A cutting table's water tray holds 90 litres, 47 mm deep, and must be emptied before the table is moved. Design the threaded outlet in its floor.

The floor is 1.5 mm stainless 304 with a 26.3 mm hole. The outlet is fixed from below and has to be watertight for good. Nothing may stand above the floor's upper face, or water and slag stay behind.

From below it takes a G1/2 screw plug with a thread 14 mm long and a collar 26 mm across. A flat sealing ring, 21 x 26 x 1.5 mm, lies under the collar. The plug's end should stay below the floor's upper face. A hose fitting with the same thread may replace the plug.

Water stands in it all the time, with metal dust. The load is the tightening of the plug. We build 500 tables a year, with one outlet each.

This is a short round piece with a thread and a sealing face, so it is turned from bar. Stainless 304 matches the tray: it can be welded to the floor and stands the water.

- **Spigot:** 26 mm in diameter and 1.5 mm long. It centres the boss in the 26.3 mm hole and ends flush with the floor, so no lip holds water back.
- **Shoulder:** the body is 30 mm across and overlaps the hole's edge by about 1.8 mm all round, where the weld closes the joint.
- **Sealing face:** the lower end is flat. The 26 mm ring lies wholly on it, with 2 mm to spare at the outside.
- **Length:** the body reaches 18 mm below the floor. With the ring in place the plug's thread enters 14 - 1.5 = 12.5 mm and ends 7 mm below the floor's upper face.

The G1/2 thread runs right through, and 4.5 mm of wall remains around it below the floor. Face and thread are cut in one chucking, so the plug's collar meets the ring squarely.

The model, in FreeCAD:

```python
"""Drain boss. G1/2 port. The floor's underside is z = 0, its upper face z = SHEET_T."""

import FreeCAD as App
import Part
from FreeCAD import Vector

SHEET_T = 1.5
DRAIN_THREAD = 20.96
DRAIN_L = 18


def turned(*points):
    """Revolves (radius, z) points about z."""
    profile = [Vector(r, 0, z) for r, z in points]
    face = Part.Face(Part.makePolygon(profile + profile[:1]))
    return face.revolve(Vector(0, 0, 0), Vector(0, 0, 1), 360)


drain = turned((DRAIN_THREAD / 2, SHEET_T), (13, SHEET_T), (13, 0), (15, 0), (15, -DRAIN_L), (DRAIN_THREAD / 2, -DRAIN_L))

result = drain
Part.show(result)
```
